150 of these are needed a year, one for each patient lift. The patient locks the castors by pressing a hand bar; this part turns the bar's movement into a pull on a link.

- The bar's shaft is 12 mm round steel, and the part must turn with it.
- A link with an M8 rod end is fastened 55 mm from the shaft's axis, on the part's outer side.
- On its inner side a plastic bush's flange runs 0.3 mm away, so that face must stay flat.
- The patient presses with up to 120 N, 140 mm from the shaft's axis.
- At any one lift height, the bar moves less than 30° each way.
- It sits in view in front of the patient, is wiped with disinfectant, and must have no sharp corners.

120 N × 0.14 m is 17 N m on the shaft, and 17 / 0.055 makes about 305 N at the link. That is little for steel, so the joints decide the shape.

A flat laser-cut plate, 8 mm thick, gives the link's M8 screw one diameter of thread. It needs no nut, and the inner face stays flat beside the bush.

The shaft passes through a 12.2 mm hole and is welded on the outer side only, away from the flange. A weld with a 3 mm throat round the shaft carries 17 N m at about 25 MPa. A clamp or a set screw could work loose where a patient relies on the lock.

The outline is a 15 mm radius round the shaft and an 11 mm radius round the thread, joined by straight tangents, so it has no corners in plan. Left as the laser cuts them, the edges round both faces would still be sharp and miss the brief, so they are rounded to 0.5 mm before the part is welded and chromed. S355 is chosen because it welds to the bar without trouble, and both are chromed together afterwards.

The part in OpenSCAD (millimetres):

```openscad
// Bar crank.

$fn = 96;

LEVER_T = 8;
CRANK_HUB = 15;
CRANK_END = 11;
BRAKE_ROD_D = 12;
BRAKE_CRANK_R = 55;
WELD_PLAY = 0.2;
LINK_D = 8;
EDGE_R = 0.5;  // the laser leaves the edges sharp; rounded before welding and chroming
eps = 0.01;

// A cylinder from start to end along z; at: its place on x and y.
module round_bar(d, start, end, at = [0, 0]) {
    translate([at[0], at[1], start])
        cylinder(d = d, h = end - start);
}

// A disc with both rims rounded by EDGE_R.
module rounded_disc(r) {
    step = 90 / 8;
    rotate_extrude()
        polygon(concat(
            [[0, 0]],
            [for (i = [0:8]) let (a = -90 + i * step)
                [r - EDGE_R + EDGE_R * cos(a), EDGE_R + EDGE_R * sin(a)]],
            [for (i = [0:8]) let (a = i * step)
                [r - EDGE_R + EDGE_R * cos(a), LEVER_T - EDGE_R + EDGE_R * sin(a)]],
            [[0, LEVER_T]]
        ));
}

module crank_blank(radius) {
    hull() {
        rounded_disc(CRANK_HUB);
        translate([radius, 0, 0])
            rounded_disc(CRANK_END);
    }
}

difference() {
    crank_blank(BRAKE_CRANK_R);
    round_bar(BRAKE_ROD_D + WELD_PLAY, -eps, LEVER_T + eps);
    round_bar(LINK_D, -eps, LEVER_T + eps, at = [BRAKE_CRANK_R, 0]);
}
```
